Four of these give a foam float its screw threads, so 200 are needed a year. A stainless M5 screw comes up through the deck of an underwater vehicle and reaches 12 mm past the float's flat underside, where the part must end flush. Around the screw's axis the rigid foam is solid for 15 mm in radius and 50 mm in height. If someone lifts the vehicle by its float, one insert may see a straight pull of 140 N. The joint lives in sea water and is undone at every service.

Foam can't hold a thread, so the insert has to spread a 140 N pull over enough of it. I turn it from 6061-T6 bar and bond it in with epoxy.

At 14 mm diameter and 20 mm length, in a 14.2 mm pocket, the bond covers π × 14.2 × 20 = 890 mm². The pull then shears the foam with 0.16 MPa, and the insert stays well inside the solid pad.

Two grooves, 3 mm wide and 1 mm deep, fill with epoxy. They key the insert, so it doesn't rely on adhesion to aluminium alone.

The M5 thread runs right through, so its inner end must be taped over before bonding, or epoxy will rise into it. The screw engages 12 mm of it, more than twice its diameter, which suits a soft metal and repeated service. But in sea water a stainless screw corrodes a bare aluminium thread until it seizes, and undoing it could then break the insert's bond. So the screw needs fresh medium-strength thread locker each time it goes in, to fill the thread and keep the water out. Both outer edges have 0.5 mm chamfers.

CAD program (CadQuery, mm):

```python
"""Float insert. z = 0 is the face that ends flush with the float's underside; it is drawn upside down, so -z points up into the foam."""

import cadquery as cq

INSERT_D = 14
INSERT_L = 20

result = (
    cq.Workplane("XY")
    .circle(INSERT_D / 2)
    .extrude(-INSERT_L)
    .faces("|Z")
    .edges()
    .chamfer(0.5)
    .faces(">Z")
    .workplane()
    .hole(5)
)

# keys for the epoxy
for z in (-5, -12):
    groove = (
        cq.Workplane("XY", origin=(0, 0, z))
        .circle(INSERT_D / 2 + 1)
        .circle(INSERT_D / 2 - 1)
        .extrude(-3)
    )
    result = result.cut(groove)
```
